This wall closes the right side of a watering robot's upper tier, lets an ultrasonic sensor look out, and carries the bracket of a water nozzle. The tier is 200 long and 56 high.

From the deck's top at mid-length (x forward, z up, mm):

- Sensor: two cans 16 across at x ±11.5, z 18. Its plug, 12 x 6, reaches the wall's outer face at x 10, z 5. A plate 62 wide and 36 high closes the opening from inside.
- Nozzle bracket: a web 46 wide lies flat on the outer face from z 33 upward, with an M3 screw at x 0, z 49. A 40 N knock acts down, 59 out from that face.
- Corner brackets: M3 screws at x ±80, z 35.
- Hinge nuts on the deck: x ±35.5 and ±58.5, close inside the wall.

The greenhouse air is damp. One wall is made a year.

Everything here is an outline or a hole in a flat sheet, so it is laser-cut from 3 mm acrylic.

The window is 50 mm wide and 30 mm high, and open at the bottom edge. Separate round holes for the cans would leave the sensor's plug striking the wall.

Above the window 26 mm of wall remains for the bracket. The knock gives 40 x 59 = 2,360 N mm. Over a cemented patch 46 mm wide and 23 mm high, the peak pull is about 2,360 / 4,000 = 0.6 MPa, so the screw mainly holds the bracket while the cement cures.

Screw holes are 3.4 mm, which leaves some room to align the tier. Two notches, 6 mm wide and 4.5 mm high, stand at the two outer hinge nuts, and the rim has a small nick near its front end.

The part in build123d (millimetres):

```python
"""Upper right wall, drawn flat: x runs forward, y up from the deck's top, and z outward from the inner face."""

from build123d import *

WALL = 3
PLATE = 4
M3_CLEAR = 3.4
BODY_L = 200
FLOOR_Z, LOWER_H, UPPER_H = 56, 84, 56
HALF_L = BODY_L / 2
INNER_L = HALF_L - WALL
FLOOR_TOP = FLOOR_Z + PLATE
DECK_Z = FLOOR_TOP + LOWER_H
DECK_TOP = DECK_Z + PLATE
WALL_SCREW_X, WALL_SCREW_H = 80, 35
HINGE_X = 47
HINGE_PITCH = 23
HINGE_OUTER_XS = [way * (HINGE_X + HINGE_PITCH / 2) for way in (-1, 1)]
NUT_NOTCH = (6, 4.5)  # at the outer hinge nuts
RIM_NICK = (2, 4)  # in the right wall's rim, at the seam with the front wall
BRACKET_W = 46
BRACKET_SCREW_Z = {-1: 197, 1: 211}
EAR_H = 15
WINDOW_W, WINDOW_H = 50, 30
SIDES = (-1, 1)


def span(x0, x1, y0, y1):
    """A rectangle between its edges."""
    corners = [(min(x0, x1), min(y0, y1)), (max(x0, x1), min(y0, y1)), (max(x0, x1), max(y0, y1)), (min(x0, x1), max(y0, y1))]
    return Face(Wire.make_polygon(corners))


def upper_side_outline(side):
    with BuildSketch() as outline:
        add(span(-HALF_L, HALF_L, 0, UPPER_H))
        add(span(-WINDOW_W / 2, WINDOW_W / 2, 0, WINDOW_H), mode=Mode.SUBTRACT)
        if side > 0:
            with Locations((0, UPPER_H)):
                RectangleRounded(BRACKET_W, 2 * EAR_H, 3)  # the left nozzle bracket is screwed above the rim
        else:
            with Locations([(x, 0) for x in HINGE_OUTER_XS]):
                RectangleRounded(NUT_NOTCH[0], 2 * NUT_NOTCH[1], 2, mode=Mode.SUBTRACT)
            add(span(INNER_L - RIM_NICK[0], INNER_L, UPPER_H - RIM_NICK[1], UPPER_H), mode=Mode.SUBTRACT)
        with Locations([(way * WALL_SCREW_X, WALL_SCREW_H) for way in SIDES] + [(0, BRACKET_SCREW_Z[side] - DECK_TOP)]):
            Circle(M3_CLEAR / 2, mode=Mode.SUBTRACT)
    return outline.sketch


outline = upper_side_outline(-1)
with BuildPart() as part:
    extrude(outline, WALL)

result = part.part
```
